This is the scrubbing surface of a pool robot's roller, a wear part that the yearly build of 8,000 robots needs 32,000 of. The roller is a plain tube, 56 mm outside. Along it, from its inner end, there is room from 0 to 158.5 mm between two end flanges. A soft foam ring 24 mm wide, with a 57 mm bore and 86 mm outside, sits over the scrubbing surface from 99.5 to 123.5 mm; the robot grips with it, so it must stay free to touch the tile and must not wander sideways. The roller turns both ways at about 62 rpm in chlorinated water, on tile and in grout lines. It must go on the tube without glue or tools.

A soft mat that wraps round the tube and buttons to itself needs neither glue nor screws. It is moulded in TPE with a 54 mm bore, so it sits stretched on the 56 mm tube. Five T-shaped tabs, with 14 mm heads on 5 mm necks, pass through slots in the first fin and close the seam.

The mat's base is moulded 3 mm thick. Fourteen fins of 1.6 mm run along it and end at 42.8 mm radius as moulded, 0.2 mm below the foam ring as made. On the tube the mat's stretch lifts the fins to about 43.7 mm, but the ring, stretched over the mat, grows to about 44.6 mm. It stands about 0.9 mm proud, so the ring keeps its grip. But the fins scrub flat tile only where the ring is pressed in by that much, and in water the robot's weight and its pump's jet press each ring down with only about 2 N. Whether the foam yields so far is still to be tried on tile. If it does not, the fins must be moulded 0.7 mm longer, to 43.5 mm radius, which still leaves the ring about 0.2 mm proud on the tube. Cross blades brace each fin, and slits 9 mm deep after every second blade let short lengths of fin bend on their own over uneven tile.

The fins leave a 23 mm gap for the 24 mm ring, so their ends bite into the foam and hold it in place. The ring's 57 mm bore is stretched on the base, which is 60 mm as moulded and nearly 62 mm on the tube. At 157 mm the mat has 1.5 mm of play between the flanges.

The model, in CadQuery:

```python
"""Brush. An open mat that is wrapped round its tube. The tabs of one edge are buttoned through the first fin of the other.
z runs outward along the roller from the mat's inner end, which lies 0.5 mm outward of the tube's. MAT_Y and RING_Y are distances from the robot's centre plane."""

import math
import cadquery as cq

TUBE_D = 56
BRUSH_R, MAT_T, MAT_Y, MAT_L, FINS, FIN_T, BLADE_PITCH = 43, 2, 6, 157, 14, 1.6, 10.5
SLIT_W, SLIT_DEPTH = 1.2, 9
SEAM_GAP, TAB_NECK, TAB_HEAD, TAB_R, TAB_BLADES = 1, 5, (14, 2.5), 34, (1, 3, 5, 7, 10)
RING_Y = 105
RING_W = 24
MAT_BORE = 54


def polar(r, degrees):
    return r * math.cos(math.radians(degrees)), r * math.sin(math.radians(degrees))


base, gap = TUBE_D / 2 + MAT_T, (RING_Y - MAT_Y + 0.5, RING_Y - MAT_Y + RING_W - 0.5)  # the ends of the fins bite into the ring
step, tip, lengths = 360 / FINS, BRUSH_R - 0.2, ((0, gap[0]), (gap[1], MAT_L))
blade = [polar(base - 1, 0), polar(tip - 3, 0), polar(tip - 4.5, 0.4 * step), polar(base + 1.5, 0.72 * step), polar(base + 1.5, step), polar(base - 1, step)]
rows = [[z0 + (k + 0.5) * (z1 - z0) / count for k in range(count)] for z0, z1 in lengths for count in [round((z1 - z0) / BLADE_PITCH)]]
tabs = [sum(rows, [])[k] for k in TAB_BLADES]
edge, (head_w, head_t) = FIN_T / 2 + SEAM_GAP, TAB_HEAD

brush = cq.Workplane("XY").circle(base).extrude(MAT_L).rotate((0, 0, 0), (0, 0, 1), -step / 2)

for (z0, z1), row in zip(lengths, rows):
    fin = (
        cq.Workplane("XZ")
        .moveTo((base - 1 + tip) / 2, (z0 + z1) / 2)
        .rect(tip - base + 1, z1 - z0)
        .extrude(FIN_T / 2, both=True)
    )
    for z in row:
        fin = fin.union(cq.Workplane("XY", origin=(0, 0, z - FIN_T / 2)).polyline(blade).close().extrude(FIN_T))
    brush = brush.union(cq.Workplane("XY").polarArray(0, 0, 360, FINS).eachpoint(fin.val()))

# all fins but the first, which has the openings for the tabs, are slit after every second blade
slits = (
    cq.Workplane("XZ")
    .pushPoints([((tip - SLIT_DEPTH + BRUSH_R + 1) / 2, (a + b) / 2) for row in rows for a, b in zip(row[1::2], row[2::2])])
    .rect(BRUSH_R + 1 - tip + SLIT_DEPTH, SLIT_W)
    .extrude(FIN_T, both=True)
)
brush = brush.cut(cq.Workplane("XY").polarArray(0, step, 360 - 2 * step, FINS - 1).eachpoint(slits.val()))

# seam and tabs
side = cq.Workplane("YZ", origin=(TUBE_D / 3, 0, 0))
necks = [(0, z) for z in tabs]
heads = [(edge + head_t / 2, z) for z in tabs]
depth, height = BRUSH_R - TUBE_D / 3, TAB_R - TUBE_D / 3
brush = (
    brush
    .cut(side.moveTo(-(edge + FIN_T / 2) / 2, MAT_L / 2).rect(SEAM_GAP, MAT_L + 2).extrude(depth))
    .cut(side.pushPoints(necks).rect(2 * edge, TAB_NECK + 2 * SEAM_GAP).extrude(depth))
    .cut(side.pushPoints(heads).rect(head_t + 2 * SEAM_GAP, head_w + 2 * SEAM_GAP).extrude(depth))
    .union(side.pushPoints(necks).rect(2 * (edge + head_t), TAB_NECK).extrude(height))
    .union(side.pushPoints(heads).rect(head_t, head_w).extrude(height))
    .cut(cq.Workplane("XY").circle(MAT_BORE / 2).extrude(MAT_L).rotate((0, 0, 0), (0, 0, 1), 180))
)

result = brush
```
